This shaft joins a gearbox to the track sprocket of a small robot, through a sealed bearing housing. Distances are in mm outward from the housing's inner face.

- Gearbox: hollow output from -80 to 0, bore 17, keyway for a 5 × 5 key.
- Two ball bearings, 20 bore, at 7 to 21 and 31 to 45. The shaft must be held endways both ways by them.
- Seal sleeve, 20.05 bore, 45 to 59, fitted and changed from the outer end.
- Sprocket hub, bore 17, same key, 59 to 94, clamped by an end washer with a 6.6 hole.
- The track pulls sideways with up to 1.15 kN at 82, while the torque peaks at 45 N·m in either direction.
- Up to 180 rpm, outdoors.

Make 600 a year.

The critical place is the step at 58 mm, where the shaft drops to 17 mm. Bending is 1,150 N × 24 mm = 27.6 N·m, or 57 MPa, and 45 N·m of torque adds 47 MPa of shear: about 100 MPa combined, and much the same at the start of the outer keyway. Tempered 42CrMo4 leaves ample reserve for the step, the keyways and reversing loads.

A 26 mm collar fills the 10 mm between the bearings. Each bearing butts against it from its own side, so the shaft can't slide through them. From there the diameters only fall: 20.01 mm for the bearings and the sleeve, then 16.97 mm for gearbox and hub. Everything goes on from its own end.

The two keyways are 25 mm long and face the same way. The outer end stops at 93.5 mm, 0.5 mm inside the hub, so the washer clamps the hub; it is tapped M6.

The shaft is turned, the keyways are milled, and the journals and ends are ground in one holding to keep them in line. It is then nickel-plated, because bare 42CrMo4 would rust outside the seal and lock the hub and the sleeve in place. The diameters above are the sizes after plating, so each is ground smaller by twice the plating's thickness.

The part in CadQuery (millimetres):

```python
"""Drive shaft."""

import cadquery as cq

DRIVE_BEARING = (20, 47, 14)
BEARING_Z = (7, 31)
SHAFT_FROM, SHAFT_TO, SHAFT_STEPS, SHAFT_END_D, SHAFT_SEAT_D, COLLAR_D, SHAFT_THREAD = -40, 93.5, (1, 58), 16.97, 20.01, 26, 14
KEY = 5
KEY_L = 25
KEY_DEPTH = 3
KEY_Z = (-21, 76)
HUB_BORE = 17

end, seat, collar = SHAFT_END_D / 2, SHAFT_SEAT_D / 2, COLLAR_D / 2
(inner, outer), first, second = SHAFT_STEPS, BEARING_Z[0] + DRIVE_BEARING[2], BEARING_Z[1]
section = [(0, SHAFT_FROM), (end - 1, SHAFT_FROM), (end, SHAFT_FROM + 1), (end, inner), (seat - 0.4, inner), (seat, inner + 1), (seat, first), (collar, first),
           (collar, second), (seat, second), (seat, outer - 1), (seat - 0.4, outer), (end, outer), (end, SHAFT_TO - 1), (end - 1, SHAFT_TO), (0, SHAFT_TO)]

# The inside corners where the shaft ends meet the bearing seats
corners = cq.selectors.BoxSelector(
    (-end - 0.5, -end - 0.5, inner - 0.5), (end + 0.5, end + 0.5, outer + 0.5), boundingbox=True
)

keys = (
    cq.Workplane("ZX")
    .workplane(offset=HUB_BORE / 2 - KEY_DEPTH)
    .pushPoints([(z, 0) for z in KEY_Z])
    .slot2D(KEY_L, KEY)
    .extrude(KEY)
)

shaft = (
    cq.Workplane("XZ")
    .polyline(section)
    .close()
    .revolve(360, (0, 0, 0), (0, 1, 0))
    .edges(corners)
    .fillet(0.4)
    .cut(keys)
    .faces(">Z")
    .workplane(origin=(0, 0, SHAFT_TO))
    .hole(6, SHAFT_THREAD)  # M6
)

result = shaft
```
